Job: throttle the air of a small gripper cylinder, set by hand with a screwdriver. Datum: the body's side face.

- Seat: the sharp edge of a 1.2 mm hole, 9.2 mm inside, in line with the needle.
- Holder: M2 thread (pitch 0.4 mm) from 2 mm outside to 1.1 mm inside, then a 3 mm bore to 7.6 mm. Air enters the bore through a 1 mm hole at 4.75 mm.
- The bore's roof at 1.1 mm must keep the needle in.
- Seal to the outside: O-ring 1.6 × 0.8 mm, always outward of the air hole.
- From shut to open in three turns. Open area at least 0.18 mm², and easy to set near 0.065 mm².
- A 1 mm lock nut sits on the holder.
- The needle is in its holder when that is screwed in, and must find the seat, up to 0.3 mm off centre.
- 20,000 a year.

Fine setting asks for a slender point. With a taper of 1:10, three turns are 1.2 mm of lift and open 0.21 mm². At 0.35 mm of lift the gap is 0.065 mm², so the usual setting lies most of a turn off the seat.

The point stays in the hole over the whole travel. Ahead of it a short nose narrows to 0.4 mm, and finds the hole when the holder is screwed in off centre.

A collar of 2.85 mm carries the O-ring in a 1.75 mm groove. It is too wide for the M2 thread, so the roof stops it after three turns. Even with the needle shut, the O-ring stays outward of the air hole.

The needle is brass, nickel plated. The 0.4 mm driver slot is cut in the solid bar first. Then thread, collar and point are turned in one chucking, so that they run true and no cut loads a finished neck.

The part in build123d (millimetres):

```python
"""Needle. Its slender point throttles the rear chamber's feed hole; its spool carries the O-ring."""

from build123d import *

HANGING = (Align.CENTER, Align.CENTER, Align.MAX)
EDGE = 0.2  # broken edge
BORE = 16
FEED_D = 1.2
NEEDLE_D = 2
NEEDLE_TOP = 6.2
DRIVER_SLOT_W, DRIVER_SLOT_DEEP = 0.4, 0.7
SEAT_DEEP = 9.2
GLAND_ROOF = -1.1
RELIEF_W = 1
NEEDLE_TRAVEL, NEEDLE_LIFT = 1.2, 0.35  # three turns open 0.21 mm2; as set 0.065 mm2, which gives the piston 50 mm/s
SPOOL_D, SPOOL_LAND, SPOOL_GROOVE_D, SPOOL_GROOVE_W = 2.85, 0.5, 1.75, 1.1
STEM_D, NEEDLE_RELIEF_D = 2, 1.5
POINT_D, POINT_L, POINT_TAPER = 1.05, 3, 1 / 10  # the point stays in the feed hole over the whole travel
NOSE_D, NOSE_L = 0.4, 0.55  # a 30 degree nose leads the point into its seat as the retainer is screwed in
POINT_ROOT_D = POINT_D + POINT_TAPER * POINT_L
POINT_SHOULDER = POINT_L + (STEM_D - POINT_ROOT_D) / 2
SPOOL_TOP = GLAND_ROOF - NEEDLE_TRAVEL + NEEDLE_LIFT
SPOOL_END = SPOOL_TOP - 2 * SPOOL_LAND - SPOOL_GROOVE_W
NEEDLE_TIP = NEEDLE_LIFT - SEAT_DEEP - (FEED_D - POINT_D) / POINT_TAPER
NOSE_END = NEEDLE_TIP - NOSE_L


def turned(points):
    """The solid that an outline of (diameter, z) points sweeps about z."""
    with BuildPart() as solid:
        with BuildSketch(Plane.XZ):
            Polygon(*[(d / 2, z) for d, z in points], align=None)
        revolve(axis=Axis.Z)
    return solid.part


def groove(root, at, width):
    """The room of a square groove round the needle."""
    return turned([(root, at), (2 * BORE, at), (2 * BORE, at + width), (root, at + width)])


grooves = [groove(SPOOL_GROOVE_D, SPOOL_END + SPOOL_LAND, SPOOL_GROOVE_W), groove(NEEDLE_RELIEF_D, SPOOL_TOP, RELIEF_W)]
stem = turned([(0, NOSE_END), (NOSE_D, NOSE_END), (POINT_D, NEEDLE_TIP), (POINT_ROOT_D, NEEDLE_TIP + POINT_L), (STEM_D, NEEDLE_TIP + POINT_SHOULDER),
               (STEM_D, SPOOL_END), (SPOOL_D, SPOOL_END), (SPOOL_D, SPOOL_TOP),
               (NEEDLE_D, SPOOL_TOP), (NEEDLE_D, NEEDLE_TOP - EDGE), (NEEDLE_D - 2 * EDGE, NEEDLE_TOP), (0, NEEDLE_TOP)])
with BuildPart() as needle:
    add(stem)
    add(grooves, mode=Mode.SUBTRACT)
    with Locations((0, 0, NEEDLE_TOP)):
        Box(DRIVER_SLOT_W, 2 * NEEDLE_D, DRIVER_SLOT_DEEP, align=HANGING, mode=Mode.SUBTRACT)

result = needle.part
```
